- Holds two end switches inside a torch lifter, where a cam on the slider passes them sideways.
- Datum: the lifter's axis and the underside of its lower cap; x sideways, y back, z up.
- Upper support: a block's back face at y 23, z 156 to 186, with M3 threads at x ±7, z 170.
- Lower support: a hole 4.5 mm in diameter and 4.5 deep at x 0, y 24, in the cap's top at z 8.
- Switches: two M2 screws each, 9.5 mm apart upright, centred at z 30 and z 118.
- Cam face at x -6. A switch trips with its roller 14.78 mm from its screws and may not be pressed below 13.96.
- Scatter between cam and switch: ±1.3 mm.
- Casing: back wall at y 28.5, with ribs to y 25 beyond x ±17.5.
- 300 a year. Light loads only.

The switch has a window of 0.82 mm and the parts scatter by ±1.3, so fixed holes can't work. Each switch gets two slots with ±1.5 mm of run toward the cam. They are centred at x 8.4, which puts the screws 14.4 mm from the cam face, about midway in the window. The fitter slides the switch until it clicks, goes 0.4 mm further and locks it with nuts from behind.

A flat strip of 2 mm galvanised sheet does this. It lies from y 23 to 25, which leaves 3.5 mm behind it for the M2 nuts. Its back is level with the faces of the casing's ribs, so I keep it 30 mm wide, which leaves 2.5 mm to the ribs on each side.

Two M3 screws hold the top. At the bottom a tapered tongue, 3.8 mm wide, drops 4 mm into the cap's hole and steadies the long free end without a screw that nobody could reach. The laser cuts outline, tongue and slots in one go, and the zinc is already on the sheet.

The model, in CadQuery:

```python
"""Switch strip. With the slider on its stop, each switch is slid along its slots until it trips on the cam, then 0.4 further, and locked from behind.
It is drawn lying on its back: y here is the lifter's z, and z runs forward from the strip's back, at the lifter's y 25."""

import cadquery as cq

CLEAR = {3: 3.4, 4: 4.5, 5: 5.5, 6: 6.6, 8: 9}
Z_RANGE = (-70, 30)
LIFTER_H = 194
CAP_T = 8
BLOCK_H = 30
BLOCK_Z = LIFTER_H - CAP_T - BLOCK_H
SLIDER_Z = CAP_T - Z_RANGE[0]
STRIP_W, STRIP_L, STRIP_T, STRIP_Z = 30, 167, 2, 9
STRIP_TONGUE = [(0.9, -5), (1.9, -3.5), (1.9, 0)]
STRIP_SCREWS = [(-7, 14), (7, 14)]
SWITCH_HOLES = 9.5
SWITCH_SLOT = (3, 2.2)
LEVER_PRESSED = (7, 14.4)  # the roller's crown on the cam, midway between tripping and the lever's own stop
CAM_AT = (-14, 16)
CAM_FACE = 8
CAM_FLAT = 10
CAM_RIDE = 4  # a roller trips on the ramp and rides this far on the flat before the slider lands: 5 of overrun
SWITCH_X = CAM_AT[0] + CAM_FACE + LEVER_PRESSED[1]
SWITCHES_Z = [SLIDER_Z + CAM_AT[1] + end + way * (CAM_RIDE - CAM_FLAT / 2 + LEVER_PRESSED[0]) for end, way in zip(Z_RANGE, (1, -1))]


def both_sides(half):
    """An outline that is symmetric about its upright axis, from its right half."""
    return [*half, *[(-x, y) for x, y in reversed(half)]]


def about(centre, points):
    return [(centre[0] + x, centre[1] + y) for x, y in points]


STRIP_SWITCH_HOLES = [(SWITCH_X, z + side * SWITCH_HOLES / 2) for z in SWITCHES_Z for side in (-1, 1)]

tongue = cq.Workplane("XY").polyline(about((0, STRIP_Z), both_sides(STRIP_TONGUE))).close().extrude(STRIP_T)

strip = (
    cq.Workplane("XY")
    .moveTo(0, STRIP_Z + STRIP_L / 2)
    .rect(STRIP_W, STRIP_L)
    .extrude(STRIP_T)
    .edges("|Z")
    .fillet(2)
    .union(tongue)
    .pushPoints(about((0, BLOCK_Z), STRIP_SCREWS))
    .circle(CLEAR[3] / 2)
    .cutBlind(STRIP_T)
    .pushPoints(STRIP_SWITCH_HOLES)
    .slot2D(SWITCH_SLOT[0] + SWITCH_SLOT[1], SWITCH_SLOT[1])
    .cutBlind(STRIP_T)
)

result = strip
```
